- Job: add at least 65 g low down in the base of a top-heavy bench stand.
- Datum: centre of the base outline, y rearward.
- Room between the base walls: x ±37.3 mm, y -32.8 to 19.3 mm, front corners R3.8.
- Clamped in a 2.5 mm gap between four 6 mm bosses above and four 8.8 mm bosses below, at (±31.5, -18.5) and (±31.5, 10.5) mm.
- A 2.9 mm screw passes through the middle of each boss pair.
- Closed room, 4 to 40 °C, with some damp from wiping.
- 2,000 a year; no press die.

The gap fixes the thickness at 2.5 mm, so the mass has to come from area and density. A plate of 74 x 51.5 mm fills the room with 0.3 mm to spare at the walls. That is 9.4 cm³, or 74 g in steel; aluminium would give only 25 g.

Low-carbon DC01 sheet is laser-cut, tumbled to take off the sharp edges and zinc plated against damp. The R4 corners clear those of the walls.

The four holes are 4 mm across. They give the 2.9 mm screws 0.55 mm all round, so the plate never decides how the base halves line up, and they still leave a 1 mm ring of steel under each 6 mm boss.

CAD program (CadQuery, mm):

```python
"""Ballast."""

import cadquery as cq

BASE_W = 79
BASE_D = 70
NOTCH_D = 13.5
WALL = 2.2
SCREW_X, REAR_SCREW_Y = 31.5, 10.5
FRONT_SCREW_Y = -18.5
BASE_SCREWS = [(x, y) for y in (FRONT_SCREW_Y, REAR_SCREW_Y) for x in (-SCREW_X, SCREW_X)]
STEEL_T = 2.5
STEEL_PLAY = 0.3
BALLAST_W, BALLAST_D = (size - 2 * (WALL + STEEL_PLAY) for size in (BASE_W, BASE_D - NOTCH_D))
BALLAST_Y, BALLAST_R, BALLAST_HOLE = -NOTCH_D / 2, 4, 4

ballast = (
    cq.Workplane("XY", origin=(0, BALLAST_Y, 0))
    .rect(BALLAST_W, BALLAST_D)
    .extrude(STEEL_T)
    .edges("|Z")
    .fillet(BALLAST_R)
    .faces(">Z")
    .workplane(origin=(0, 0, 0))
    .pushPoints(BASE_SCREWS)
    .hole(BALLAST_HOLE)
)

result = ballast
```
